Pallets 800 mm wide, with bottom boards 22 mm thick, enter a tester on rollers, and this upright face steers their near side. Taking the roller tops and the lane's centre line as datum, its lane side stands 415 mm out and its top 40 mm up, flush with a backing bar that is welded behind it and bolted down 380 mm to either side of mid-length; it must clear the turning rollers and fit the 1,440 mm between the conveyor's end and the next guide. Pallets of 25 kg arrive up to 65 mm off line and lean on it with up to 125 N; the yearly need is 12.

A pallet that arrives 65 mm off line has 15 mm of side play in the lane, so the entry must open by at least 50 mm. Each end slants back 60 mm over 140 mm, about 23 degrees, which catches pallets up to 75 mm off. The far end has the same slant, so the piece can't be fitted the wrong way round.

It is one strip of 4.76 mm S235, laser-cut and bent twice, so no joint faces the pallets to catch splinters. The inside bend radius equals the thickness.

The strip is 37 mm high. From its top at 40 mm it ends 3 mm above the rollers, and it covers all but the lowest 3 mm of the bottom board and part of the block above. At 1,430 mm long it leaves 10 mm to the next guide. The backing bar gives the sideways stiffness.

The part in build123d (millimetres):

```python
"""Infeed guide face.

Its top edge lies on z = 0, 40 above the roller tops; its straight lane side lies on y = 0, 415 from the lane's centre line, which is toward +Y.
"""

import math
from build123d import *

T5 = 4.76
GUIDE_H = 37
FLARE_L = 140
FLARE_W = 60
INFEED_GUIDE_L = 1430
Z = Vector(0, 0, 1)


def folded(t, *points, inside=1):
    """Section of a sheet that lies to the left of the points; the bends' inside radius counts in thicknesses."""
    points = [Vector(p) for p in points]
    ways = [(b - a).normalized() for a, b in zip(points, points[1:])]
    edges = [Edge.make_line(points[k], points[k] + Z.cross(ways[k]) * t) for k in (0, -1)]
    for skin in (0, t):
        last = points[0] + Z.cross(ways[0]) * skin
        for corner, a, b in zip(points[1:], ways, ways[1:]):
            radius = (inside + (a.cross(b).Z > 0)) * t
            setback = radius * math.tan(math.radians(a.get_angle(b)) / 2)
            start, end = corner - a * setback + Z.cross(a) * skin, corner + b * setback + Z.cross(b) * skin
            if (start - last).length > 1e-6:
                edges.append(Edge.make_line(last, start))
            edges.append(Edge.make_tangent_arc(start, a, end))
            last = end
        edges.append(Edge.make_line(last, points[-1] + Z.cross(ways[-1]) * skin))
    return Face(Wire.combine(edges)[0])


def guide_line(length, flare=1.0):
    kink = length / 2 - FLARE_L
    return [(kink + flare * FLARE_L, -flare * FLARE_W), (kink, 0), (-kink, 0), (-kink - flare * FLARE_L, -flare * FLARE_W)]


length = INFEED_GUIDE_L

with BuildPart() as face:
    extrude(folded(T5, *guide_line(length)), GUIDE_H, dir=-Z)

result = face.part
```
